A toy car's wheel has nine free rollers, held at 45 degrees between two plates. This is the plate on the car's side, left hand. Datum: the wheel's centre, z along the axle toward the car.

- Axle: hexagon, 5 mm across flats, from z 19.4 to z 6; an M3 screw from the far side clamps the plate to its end.
- Rollers: 17 mm across and 39.4 mm long, on pins 2 mm × 45 mm whose middles lie on a 38.5 mm radius at z 0. The pins must stay put while the wheel is open.
- Other plate: its drum, 27.8 mm in radius, meets this one at z 0. Three screw bosses on a 21.5 mm radius end at z 16.2; screws enter from the car's side.
- Floor at radius 47; stay 1 mm clear.
- Gearbox: starts at z 19.5 inside radius 8, and z 20.7 beyond.
- Loads: 0.3 N m from the axle; 67 N pull on a roller.
- 200,000 a year.

The lugs, the drum and the hub have to be one piece to hold nine slanted pins true, so the plate is moulded in ABS.

Each lug holds a pin's end in a seat that is open toward the other plate and closed on the outside. The rollers go in from the open side, and the second plate then traps them. The seats are 1.94 mm wide for 2 mm pins, so the pins stay put until then. The lugs taper and keep 1.5 mm off the floor.

A pull on a roller tries to bend its lug outward, so a gusset ties each lug to the drum. The drum ends in nine dogs that reach 1.5 mm past the middle and mesh with the other plate's, so the plates cannot twist off the pins.

The hub's hexagon tapers from 5.32 mm at its mouth to 5.07 mm, which slides on easily and ends nearly without play. Three ribs, 10.5 mm deep, carry the load from drum to hub.

The part in FreeCAD (millimetres):

```python
"""Inner plate LH."""

import FreeCAD as App
import Part
from FreeCAD import Vector
from math import asin, atan2, cos, degrees, hypot, radians, sin, sqrt, tan

WHEEL_R = 47
WHEEL_Y = 98  # half the track
WALL = 1.6
DRAFT = 1
PIN_DRAFT = 0.6
PLAY = 0.15  # a side, between mouldings
CLEAR_D = 2.9
HEAD_D = 5.4
BOSS_D = 5.4
PIN_D = 2
AXLE_Z = (55.5, 92)
AXLE_HEX = 5
AXLE_SCREW_D = 3
ROLLERS, ROLLER_ANGLE, ROLLER_CIRCLE = 9, 45, 38.5
ROLLER_PIN_L = 45
LUG_D, LUG_TAPER, LUG_FROM, LUG_TO = 9, 13.5, 20, 24.2  # along the roller; the lugs stay 1.5 off the floor
PIN_GRIP, SEAT_FLARE = 0.03, 0.9  # a side
PLATE_Z, NOTCH_R, TOOTH_R, NOTCH_ANGLE = 20, 29.7, 38.7, 9
DRUM_R = 27.8
DOG_H, DOG_DRAFT = 1.5, 6  # the two plates' drums mesh so far each side of the middle
GUSSET_T, GUSSET_Y, GUSSET_TIP, GUSSET_FOOT_Z = 1.2, 15.1, (33, 14.7), 7  # behind each lug; its tip is x and z
RIB_ROOT_R = 0.6
WHEEL_SCREW_R, WHEEL_SCREWS, WHEEL_SCREW_SEAT, WHEEL_BOSS_END = 21.5, 3, 17.7, 16.2
HUB_D = 10
HUB_FACE = 19.1
HUB_END = 4.5
HUB_RIB_Z = 7


def lean(height, draft=DRAFT):
    return abs(height) * tan(radians(draft))


def polar(r, angle):
    return r * cos(radians(angle)), r * sin(radians(angle))


def around(shape, count, start=0):
    """Copies of a shape, evenly spaced about the z axis."""
    return [shape.rotated(Vector(0, 0, 0), Vector(0, 0, 1), start + 360 * k / count) for k in range(count)]


def inset(points, by):
    """A polygon with every side moved inward."""
    turn = 1 if sum(a[0] * b[1] - a[1] * b[0] for a, b in zip(points, [*points[1:], points[0]])) > 0 else -1
    moved = []
    for a, b, c in zip([points[-1], *points], points, [*points[1:], points[0]]):
        m, n = (Vector(p[1] - q[1], q[0] - p[0], 0).normalize() * turn for p, q in ((a, b), (b, c)))
        corner = Vector(b[0], b[1], 0) + (m + n) * (by / (1 + m.dot(n)))
        moved.append((corner.x, corner.y))
    return moved


def convex_polyhedron(points):
    """The convex solid with flat faces that spans the points."""
    points = [Vector(*p) for p in points]
    found, faces = set(), []
    for i in range(len(points)):
        for j in range(i):
            for k in range(j):
                a = points[i]
                normal = (points[j] - a).cross(points[k] - a)
                if normal.Length < 1e-6:
                    continue
                normal.normalize()
                heights = [(p - a).dot(normal) for p in points]
                if max(heights) > 1e-6 and min(heights) < -1e-6:
                    continue
                flat = tuple(n for n, h in enumerate(heights) if abs(h) < 1e-6)
                if flat in found:
                    continue
                found.add(flat)
                corners = [points[n] for n in flat]
                middle = Vector(0, 0, 0)
                for p in corners:
                    middle = middle + p * (1 / len(corners))
                u = (corners[0] - middle).normalize()
                v = normal.cross(u)
                corners.sort(key=lambda p: atan2((p - middle).dot(v), (p - middle).dot(u)))
                faces.append(Part.Face(Part.makePolygon([*corners, corners[0]])))
    solid = Part.Solid(Part.Shell(faces))
    if solid.Volume < 0:
        solid.reverse()
    return solid


def boss(d, z0, z1, draft=DRAFT):
    """A round boss or hole, d across at z0, that narrows toward z1 by its draft."""
    height, base = abs(z1 - z0), Vector(0, 0, min(z0, z1))
    if not draft:
        return Part.makeCylinder(d / 2, height, base)
    wide, narrow = d / 2, d / 2 - lean(height, draft)
    if z1 > z0:
        return Part.makeCone(wide, narrow, height, base)
    return Part.makeCone(narrow, wide, height, base)


def prism(points, z0, z1, draft=DRAFT):
    """A convex polygon at z0 that narrows toward z1 by its draft."""
    return convex_polyhedron([*((x, y, z0) for x, y in points), *((x, y, z1) for x, y in inset(points, lean(z1 - z0, draft)))])


def hexagon(across_flats):
    return [polar(across_flats / sqrt(3), 60 * k) for k in range(6)]


def roller_plane():
    """The first roller's place in the wheel: its z is the roller's axis."""
    return App.Placement(Vector(ROLLER_CIRCLE, 0, 0), App.Rotation(Vector(1, 0, 0), -ROLLER_ANGLE))


def on_lug(radial, down, along_roller):
    p = roller_plane().multVec(Vector(radial, down, along_roller))
    return p.x, p.y, p.z


CREST_Y = LUG_TO * sqrt(2) - PLATE_Z  # where the lug's end face meets the plate's face
APEX_ANGLE = degrees(asin(CREST_Y / NOTCH_R))
NOTCH = [(*polar(NOTCH_R, APEX_ANGLE), PLATE_Z), on_lug(-2.2, 3, LUG_TO), (*polar(TOOTH_R, APEX_ANGLE + NOTCH_ANGLE), PLATE_Z)]


def rib_roots(plate, r, foot_z):
    """The edges in which ribs that end at foot_z meet a round wall of radius r."""
    roots = []
    for e in plate.Edges:
        if min(v.Z for v in e.Vertexes) < foot_z - 0.1:
            continue
        half = e.getParameterByLength(e.Length / 2)
        middle = e.valueAt(half)
        if abs(hypot(middle.x, middle.y) - r) < 0.4 and abs(e.tangentAt(half).z) > 0.5:
            roots.append(e)
    return roots


def gusset():
    """A rib from the drum to the lug, which keeps the tooth from bending off the roller's pin."""
    under, root = PLATE_Z - WALL, sqrt((DRUM_R - 1) ** 2 - GUSSET_Y**2)
    outline = [(root, GUSSET_FOOT_Z), (root, under), (GUSSET_TIP[0], under), GUSSET_TIP]
    return convex_polyhedron([(x, GUSSET_Y + side * (GUSSET_T / 2 - lean(under - z, PIN_DRAFT)), z) for x, z in outline for side in (1, -1)])


def tooth(play):
    """One ninth of a plate's rim: a panel, a V notch, and the lug that holds a roller's pin with play a side."""
    step, under, (apex, valley, _) = 360 / ROLLERS, PLATE_Z - WALL, NOTCH
    toe, heel = (ROLLER_CIRCLE - 0.2, CREST_Y), polar(TOOTH_R, APEX_ANGLE + NOTCH_ANGLE - step)
    panel = [polar(NOTCH_R, APEX_ANGLE - step), heel, toe, apex[:2]]
    foot = (LUG_FROM * sqrt(2) - (under + 0.6), under + 0.6)
    rim = prism([*panel, polar(DRUM_R - 1, APEX_ANGLE), polar(DRUM_R - 1, APEX_ANGLE - step)], under, PLATE_Z, 0)
    rim = rim.fuse(boss(LUG_D, LUG_FROM, LUG_TO, LUG_TAPER).transformed(roller_plane().toMatrix())).removeSplitter()
    rim = rim.cut(Part.makeBox(2 * WHEEL_R, 2 * WHEEL_R, 2, Vector(-WHEEL_R, -WHEEL_R, PLATE_Z)))
    lug = convex_polyhedron([apex, (*apex[:2], PLATE_Z - 2.4), (*toe, PLATE_Z), valley, on_lug(0, 0, LUG_TO), on_lug(0, 0, LUG_FROM), on_lug(-3, 2.6, LUG_FROM), (ROLLER_CIRCLE, *foot), (ROLLER_CIRCLE - 6, *foot)])
    notch = convex_polyhedron([*NOTCH, *((x, y, z - 2.4) for x, y, z in NOTCH)])
    for piece in (lug, notch, gusset()):
        rim = rim.fuse(piece).removeSplitter()
    rim = rim.cut(prism(inset([panel[0], heel, (toe[0], CREST_Y - 2.5), (apex[0] + 1, CREST_Y - 2)], 2), PLATE_Z + 0.1, PLATE_Z - 0.35, 20))
    # The pin's seat flares open toward the other plate, which traps it
    r, half, end = PIN_D / 2 + 0.05, PIN_D / 2 + play, ROLLER_PIN_L / 2 + PLAY
    corners = [on_lug(0, down, s)[1:] for down, s in ((-r, LUG_FROM - 1), (-r, end), (r, end))]
    corners.append((corners[2][0] + 0.08, corners[2][1] - 4.4))
    outline = [Vector(ROLLER_CIRCLE - half, y, z) for y, z in corners]
    rim = rim.cut(Part.Face(Part.makePolygon([*outline, outline[0]])).extrude(Vector(2 * half, 0, 0)))
    throat = [on_lug(0, down, s) for down, s in ((0.4, LUG_FROM - 1), (0.4, end - 0.05), (r - 0.05, end - 0.05))]
    flare = [(0, half - 0.05), (4.4, half + SEAT_FLARE)]
    rim = rim.cut(convex_polyhedron([(x + side * w, y + lean(drop), z - drop) for x, y, z in throat for drop, w in flare for side in (1, -1)]))
    return rim.removeSplitter()


def toothed_rim(play):
    """Teeth and drum. The drum ends in dogs that mesh with the other plate's, so that the plates can't twist off the pins."""
    gap = [polar(r, angle) for r, angle in ((DRUM_R - 3, 0), (NOTCH_R, 0), (NOTCH_R, 180 / ROLLERS), (DRUM_R - 3, 180 / ROLLERS))]
    teeth = around(tooth(play), ROLLERS)
    rim = teeth[0].fuse(teeth[1:]).removeSplitter()
    rim = rim.fuse(boss(2 * NOTCH_R - 0.6, PLATE_Z - WALL - 1.4, PLATE_Z, 0)).removeSplitter()
    rim = rim.fuse(boss(2 * DRUM_R, PLATE_Z - WALL, 0.05 - DOG_H)).removeSplitter()
    cavity = boss(2 * DRUM_R - 3, -DOG_H, PLATE_Z - WALL)
    cavity = cavity.makeFillet(WALL / 2, [max(cavity.Edges, key=lambda e: e.CenterOfMass.z)])
    # Turned so that its seam stays clear of the screw bosses and ribs
    rim = rim.cut(cavity.rotated(Vector(0, 0, 0), Vector(0, 0, 1), 90))
    dog_gap = prism(inset(gap, -PLAY / 2 - lean(DOG_H, DOG_DRAFT)), -DOG_H, DOG_H + 0.05, DOG_DRAFT)
    rim = rim.cut(around(dog_gap, ROLLERS)).removeSplitter()
    return rim.makeFillet(RIB_ROOT_R, rib_roots(rim, DRUM_R, GUSSET_FOOT_Z))


def inner_plate():
    """Built with its face up, like the outer plate. Its seats grip the pins, so that the rollers stand until the wheel is closed."""
    under, axle_end = PLATE_Z - WALL, WHEEL_Y - AXLE_Z[1]
    plate = toothed_rim(-PIN_GRIP)
    plate = plate.fuse(boss(35, under + 0.5, HUB_FACE - WALL, 30)).removeSplitter()
    plate = plate.cut(boss(33, PLATE_Z, HUB_FACE, 30))
    plate = plate.fuse(boss(HUB_D, HUB_FACE - 1, HUB_END)).removeSplitter()
    x0, x1, y = HUB_D / 2 - 1, DRUM_R - 1, 0.65
    rib = prism([(x0, -y), (x1, -y), (x1, y), (x0, y)], HUB_FACE - 0.3, HUB_RIB_Z, PIN_DRAFT)
    plate = plate.fuse(around(rib, WHEEL_SCREWS, 60)).removeSplitter()
    plate = plate.makeFillet(RIB_ROOT_R, [*rib_roots(plate, HUB_D / 2, HUB_RIB_Z), *rib_roots(plate, DRUM_R - WALL, HUB_RIB_Z)])

    def at_screws(shape):
        return around(shape.translated(Vector(WHEEL_SCREW_R, 0, 0)), WHEEL_SCREWS)

    plate = plate.fuse(at_screws(boss(HEAD_D + 2.4, under + 0.5, WHEEL_BOSS_END - 1.8))).removeSplitter()
    plate = plate.cut(at_screws(boss(HEAD_D, PLATE_Z, WHEEL_SCREW_SEAT)))
    plate = plate.cut(at_screws(boss(BOSS_D + 0.2, WHEEL_BOSS_END - 1.8, WHEEL_BOSS_END, 3)))
    plate = plate.cut(at_screws(boss(CLEAR_D, PLATE_Z, 0, 0)))
    plate = plate.cut(prism(hexagon(AXLE_HEX + 0.34), PLATE_Z, axle_end, 0.55))
    plate = plate.cut(boss(AXLE_SCREW_D + 0.3, PLATE_Z, 0, 0))
    return plate.removeSplitter()


result = inner_plate()
Part.show(result)
```
